A servo motor drives the shoulder reducer of a robot through one small gear. Levels are measured from the motor's mounting face along its shaft.

- Shaft: 22 mm, shoulder at 8, end at 32, with a 6 mm key standing 2.5 mm proud and an M5 thread in its end.
- Driven gears: two, module 1, 54 teeth, 20° pressure angle, 36 mm either side of the shaft axis, with teeth from level 64 to 74.
- Way in: a 40 mm bore from level 40 to 62, then a 24 mm bore.
- Motor torque 6.4 N m rated, 16 N m peak, reversing, up to 4,000 rpm, in grease.
- The shop can't grind tooth flanks.
- Quantity: 1,000 a year.

The 36 mm centres fix the teeth: 2 × 36 - 54 = 18, at module 1. Peak torque puts 16 / 0.009 = 1.8 kN on the pitch circle, shared by two meshes. Over 10 mm of contact each tooth root sees about 290 MPa, so I choose 16MnCr5, hobbed and carburised. The flanks stay as hobbed; the bore and faces are ground after hardening.

The gear is 20 mm over its tips and passes the 24 mm bore. Its face is 12 mm wide, 1 mm more than the mating teeth at each end. Behind it the neck drops to 15 mm, below the tooth roots, so the hob can run out. At 16 N m its shear is only about 25 MPa.

The hub is 34 mm across, which leaves 6 mm round the shaft. The keyway ends in a relief groove where the slotting tool clears its chip. A 5.5 mm hole runs through to the tip for a long M5 screw that pulls the hub against the shaft's shoulder.

The model, in CadQuery:

```python
"""J2 input gear."""

import math
import cadquery as cq

LEAD = 0.5
CLEAR = 5.5  # M5 end screw
SHAFT, SHOULDER, REACH, KEY = 22, 8, 32, 6
KEY_RISE = 2.5  # DIN 6885: how far a key stands out of its shaft
MODULE = 1
GAP = 62
INPUT_TEETH = 18
BACKLASH = 0.06
GEAR_FACE = 12
INPUT_HUB = 33
INPUT_WALL = 6
INPUT_BORE = 28
KEY_RELIEF = (6, 3.15)  # groove in which the slotting tool runs out: more than the bore, and width


def polar(radius, degrees):
    return radius * math.cos(math.radians(degrees)), radius * math.sin(math.radians(degrees))


def gear_outline(sketch, module, teeth):
    """Involute teeth of 20 degrees, the first on +x; they run a little past the blank."""
    pitch, angle = module * teeth / 2, math.radians(20)
    base, root, tip = pitch * math.cos(angle), pitch - 1.25 * module, pitch + 1.1 * module

    def involute(r):
        a = math.acos(min(base / r, 1))
        return math.tan(a) - a

    def half(r):
        return math.degrees((math.pi * module / 2 - BACKLASH) / (2 * pitch) + involute(pitch) - involute(r))

    step = 360 / teeth
    for k in range(teeth):
        mid = k * step
        start = polar(root, mid - half(root))
        sketch = sketch.lineTo(*start) if k else sketch.moveTo(*start)
        sketch = (
            sketch.lineTo(*polar(base, mid - half(base)))
            .threePointArc(polar(pitch, mid - half(pitch)), polar(tip, mid - half(tip)))
            .lineTo(*polar(tip, mid + half(tip)))
            .threePointArc(polar(pitch, mid + half(pitch)), polar(base, mid + half(base)))
            .lineTo(*polar(root, mid + half(root)))
        )
    return sketch.close()


tip_d = MODULE * (INPUT_TEETH + 2)
neck = tip_d - 5 * MODULE
hub = SHAFT + 2 * INPUT_WALL
hub_end = SHOULDER + INPUT_HUB
bore_end = SHOULDER + INPUT_BORE
gear_start = GAP + 1
input_gear_end = gear_start + GEAR_FACE
keyway_top = SHAFT / 2 + KEY_RISE + 0.2

outside = [
    (hub / 2 - LEAD, SHOULDER),
    (hub / 2, SHOULDER + LEAD),
    (hub / 2, hub_end - LEAD),
    (hub / 2 - LEAD, hub_end),
    (neck / 2, hub_end),
    (neck / 2, gear_start),
    (tip_d / 2, gear_start),
    (tip_d / 2, input_gear_end),
]
inside = [
    (SHAFT / 2 + LEAD, SHOULDER),
    (SHAFT / 2, SHOULDER + LEAD),
    (SHAFT / 2, bore_end),
    (CLEAR / 2, bore_end),
    (CLEAR / 2, input_gear_end),
]
body = cq.Workplane("XZ").polyline(outside + inside[::-1]).close().revolve(360, (0, 0, 0), (0, 1, 0))

# The gaps of the spur gear
blank = cq.Workplane("XY", origin=(0, 0, gear_start)).circle((tip_d + 1) / 2)
gaps = gear_outline(blank, MODULE, INPUT_TEETH).extrude(GEAR_FACE)

keyway = (
    cq.Workplane("XY", origin=(0, 0, SHOULDER))
    .center(keyway_top / 2, 0)
    .rect(keyway_top, KEY)
    .extrude(REACH + 1 - SHOULDER)
)

relief = (
    cq.Workplane("XY", origin=(0, 0, bore_end - KEY_RELIEF[1]))
    .circle((SHAFT + KEY_RELIEF[0]) / 2)
    .extrude(KEY_RELIEF[1])
)

result = body.cut(gaps).cut(keyway).cut(relief)
```
